Each slot of a motor's stator needs an insulating lining between its steel and the two coil sides inside, at 200 V. The stack is 90 mm long; measured from the motor's axis, a slot has a 3 mm opening, shoulders at 43.5 mm where it is 15 mm wide, and a floor at 56 mm where it is 21.7 mm wide, with 1 mm corners; a 1 mm wedge, 13.7 mm wide, later closes it from inside, and the end pieces let the lining stand out 3 mm at each end. The winding is dipped in varnish, and 36,000 linings are used a year.

The lining should take as little room from the copper as it can, so I use polyester film 0.35 mm thick, cut on a steel-rule die and folded hot to the slot's shape.

It is 96 mm long, 3 mm proud at both ends. From wire to steel the path round an end is then 3 mm plus the film's thickness, 3.35 mm.

The slot's opening is the other weak place. Two lips fold in under the tooth tips and stop 3.4 mm apart, just short of the 3 mm opening, so the wire can still enter. The wedge then lies on the lips and laps each by about 5 mm, which makes a long path there too. The corners at the floor follow the slot's 1 mm radius so that the film lies flat on the steel.

The part in FreeCAD (millimetres):

```python
"""Slot liner. Lines floor and flanks of a slot; its two lips fold in under the tooth tips, and the wedge laps them."""

from math import cos, radians, tan

import FreeCAD as App
import Part
from FreeCAD import Vector

STACK = 90
SLOTS = 12
TOOTH = 8
SLOT_TOP = 43.5
SLOT_FLOOR = 56
SLOT_CORNER = 1
HALF_SLOT = 180 / SLOTS
LINER = 0.35
LINER_PROUD = 3
LINER_MOUTH = 3.4
LINER_L = STACK + 2 * LINER_PROUD


def slot_side(u, inset=0):
    """Half the width of a slot at u from the axis, measured inset inside the tooth's flank."""
    return u * tan(radians(HALF_SLOT)) - (TOOTH / 2 + inset) / cos(radians(HALF_SLOT))


def rounded_prism(inset):
    side = [(u, slot_side(u, inset)) for u in (SLOT_TOP + inset, SLOT_FLOOR - inset)]
    corners = [Vector(x, -y, 0) for x, y in side] + [Vector(x, y, 0) for x, y in side[::-1]]
    prism = Part.Face(Part.makePolygon(corners + corners[:1])).extrude(Vector(0, 0, LINER_L))
    upright = [e for e in prism.Edges if abs(e.CenterOfMass.z - LINER_L / 2) < 1e-6]
    return prism.makeFillet(SLOT_CORNER - inset, upright)


liner = rounded_prism(0).cut(rounded_prism(LINER))
mouth = Part.makeBox(4 * LINER, LINER_MOUTH, LINER_L, Vector(SLOT_TOP - 2 * LINER, -LINER_MOUTH / 2, 0))
liner = liner.cut(mouth)

result = liner
Part.show(result)
```
